Seal between the deck of a toy speedboat and its lift-off hatch; 60,000 a year. All sizes are in mm from the hatch's outline: 278 long, 118 wide, aft corners R4, the front 70 a half ellipse.
1. It lies on a flat ledge that runs from 0.5 outside the outline to 5.5 inside it, and stays there when the hatch is off.
2. The hatch presses on it with a continuous rib 1.2 wide, whose outer edge is 1.8 inside the outline. Shut, the rib stops 2.6 above the ledge.
3. The hatch is flexible, and its sides may lift by 0.3 between its fastenings. Spray must still stay out.
4. The whole seal may push back with no more than 40 N, so that a child can shut it.

Closing force and leakage pull in opposite directions here, and soft closed-cell foam satisfies both. At 4 mm thick it is squeezed by 1.4 mm, or 35 per cent. Where the hatch lifts by 0.3 mm there is still 1.1 mm of squeeze, or 27 per cent. The rib is about 720 mm long, so a push of 35 N means 0.04 MPa on the foam, which calls for a soft sponge. A solid rubber ring would need far more force for the same travel.

The ring is 5 mm wide and starts 0.2 mm inside the outline. That leaves 0.7 mm of ledge outside it and 0.3 mm inside, and puts at least 1.6 mm of foam on each side of the rib, so it may be stuck down a little out of place. It is cut with a steel-rule die from self-adhesive sheet as one closed ring, with no joint to leak.

The model, in FreeCAD:

```python
"""Hatch gasket."""

import math

import FreeCAD as App
import Part
from FreeCAD import Vector

HATCH_HALF = 59
HATCH_L = 278
HATCH_NOSE = 70
HATCH_R = 4
GASKET_INSET = 0.2
GASKET_W = 5
GASKET_T = 4


def hatch_outline(inset):
    half, shoulder = HATCH_HALF - inset, HATCH_L - HATCH_NOSE
    r = max(HATCH_R - inset, 1)
    m = r * (1 - math.sqrt(0.5))  # from the sharp corner to the middle of its arc, in x and y
    nose = Part.Ellipse(
        Vector(0, shoulder + HATCH_NOSE - inset, 0),
        Vector(-half, shoulder, 0),
        Vector(0, shoulder, 0),
    )
    curves = [
        Part.LineSegment(Vector(-half, shoulder, 0), Vector(-half, inset + r, 0)),
        Part.Arc(Vector(-half, inset + r, 0), Vector(-half + m, inset + m, 0), Vector(-half + r, inset, 0)),
        Part.LineSegment(Vector(-half + r, inset, 0), Vector(half - r, inset, 0)),
        Part.Arc(Vector(half - r, inset, 0), Vector(half - m, inset + m, 0), Vector(half, inset + r, 0)),
        Part.LineSegment(Vector(half, inset + r, 0), Vector(half, shoulder, 0)),
        Part.ArcOfEllipse(nose, -math.pi / 2, math.pi / 2),
    ]
    return Part.Face(Part.Wire([c.toShape() for c in curves]))


outer = hatch_outline(GASKET_INSET).extrude(Vector(0, 0, GASKET_T))
inner = hatch_outline(GASKET_INSET + GASKET_W).extrude(Vector(0, 0, GASKET_T))
gasket = outer.cut(inner)

result = gasket
Part.show(result)
```
